A spring and a sliding collar run in a narrow housing under a wafer chuck, and the housing is open at the bottom. Close it, so that wear particles stay inside. The cover is fitted from below.

Heights count from the housing's underside, radii from the spindle's axis.

- Housing: 10 mm wide, from radius 18.5 to 115 at the bottom. It is 7 mm high up to radius 70 and 12 mm beyond. Its outer end slopes outward to radius 118 at the top. The lower long edges have 0.5 mm chamfers.
- Opening: 7 mm wide, radius 79 to 107.
- Threads: M2 in both flanks at radii 26 and 40, height 3.5. The flank is 2.7 mm thick at the second.
- Above the flanks: the hub at height 7, the arm at height 12.
- Below: beams 3 mm under the housing, rising to 1.8 mm under it at radius 115.

No load except wiping with alcohol. The chuck turns once a second. 300 a year.

With only 1.8 mm between housing and beams at the outer end, the cover has to be thin. Stainless sheet of 0.5 mm leaves 1.3 mm free there and needs no coating against alcohol. It is laser-cut and bent twice into a channel.

The channel is 10 mm wide inside and grips round the housing, so its flanks locate it and stiffen the long floor. The bends have an inner radius of 0.5 mm, which the housing's chamfers clear.

The floor runs from radius 21 to 112.5 and overlaps the opening at both ends. The flanks are 6.5 mm high under the hub and 11.5 mm under the arm, 0.5 mm short of each, so the sheet never props itself against them. The step between the two heights is at radius 73, clear of the housing's own step.

Four M2 x 3 screws go in from the sides, where no head takes up height. They reach 2.5 mm into the 2.7 mm flank and so stay out of the rod's way.

The model, in OpenSCAD:

```openscad
// Jaw cover. A channel of sheet round the jaw housing; z = 0 on the housing's underside.

$fn = 96;

JAW_Z = 160.5;
SPIDER_Z = 164;
GRIP_ARM_W = 10;
GRIP_ARM_Z = 169;
HOUSING_Y = 18.5;
HOUSING_Z = 157;
HOUSING_W = GRIP_ARM_W;
HOUSING_NOSE_YS = [115, 118];
JAW_COVER_T = 0.5;
JAW_COVER_GAP = 0.5;
JAW_COVER_INSET = 2.5;
JAW_COVER_STEP_Y = 73;
JAW_COVER_STEP_R = 2;
JAW_COVER_SCREWS = [for (y = [26, 40]) [y, JAW_Z]];  // [y, z]
CLEAR_2 = 2.4;
eps = 0.01;

t = JAW_COVER_T;
half = HOUSING_W / 2;
start = HOUSING_Y + JAW_COVER_INSET;
low = SPIDER_Z - JAW_COVER_GAP - HOUSING_Z;
high = GRIP_ARM_Z - JAW_COVER_GAP - HOUSING_Z;
chin = HOUSING_NOSE_YS[0] - JAW_COVER_INSET;
nose = HOUSING_NOSE_YS[1] - JAW_COVER_INSET;

// Corners are [a, b, radius]; radius 0 is sharp.
right = [[half, 0, t], [half, high, 0], [half + t, high, 0], [half + t, -t, 2 * t]];
section = both_sides(right);
side = [
    [start, -t, 0],
    [chin, -t, 0],
    [chin, t, 0],
    [nose, high, t],
    [JAW_COVER_STEP_Y, high, JAW_COVER_STEP_R],
    [JAW_COVER_STEP_Y, low, t],
    [start, low, t]
];

// An outline from its right half.
function both_sides(pts) = concat(
    pts,
    [for (i = [len(pts) - 1 : -1 : 0]) [-pts[i][0], pts[i][1], pts[i][2]]]
);

function xy(c) = [c[0], c[1]];
function unit(v) = v / norm(v);

// The arc of radius r that rounds corner p between its neighbours a and b.
function arc(a, p, b, r) =
    let (
        u = unit(a - p),
        v = unit(b - p),
        angle = acos(u * v),
        centre = p + unit(u + v) * r / sin(angle / 2),
        from = p + u * r / tan(angle / 2) - centre,
        a0 = atan2(from[1], from[0]),
        sweep = sign(cross(v, u)) * (180 - angle),
        n = ceil($fn * abs(sweep) / 360)
    )
    [for (i = [0 : n]) centre + r * [cos(a0 + sweep * i / n), sin(a0 + sweep * i / n)]];

// A closed outline through corners [a, b, radius].
module outline(corners) {
    n = len(corners);
    polygon([
        for (i = [0 : n - 1])
            let (p = xy(corners[i]), r = corners[i][2])
            each r > 0
                ? arc(xy(corners[(i + n - 1) % n]), p, xy(corners[(i + 1) % n]), r)
                : [p]
    ]);
}

module channel() {
    translate([0, nose, 0])
        rotate([90, 0, 0])
            linear_extrude(height = nose - start)
                outline(section);
}

module side_slab() {
    translate([-HOUSING_W, 0, 0])
        rotate([90, 0, 90])
            linear_extrude(height = 2 * HOUSING_W)
                outline(side);
}

module screw_holes() {
    for (s = JAW_COVER_SCREWS)
        translate([-half - t - eps, s[0], s[1] - HOUSING_Z])
            rotate([0, 90, 0])
                cylinder(d = CLEAR_2, h = HOUSING_W + 2 * t + 2 * eps);
}

difference() {
    intersection() {
        channel();
        side_slab();
    }
    screw_holes();
}
```
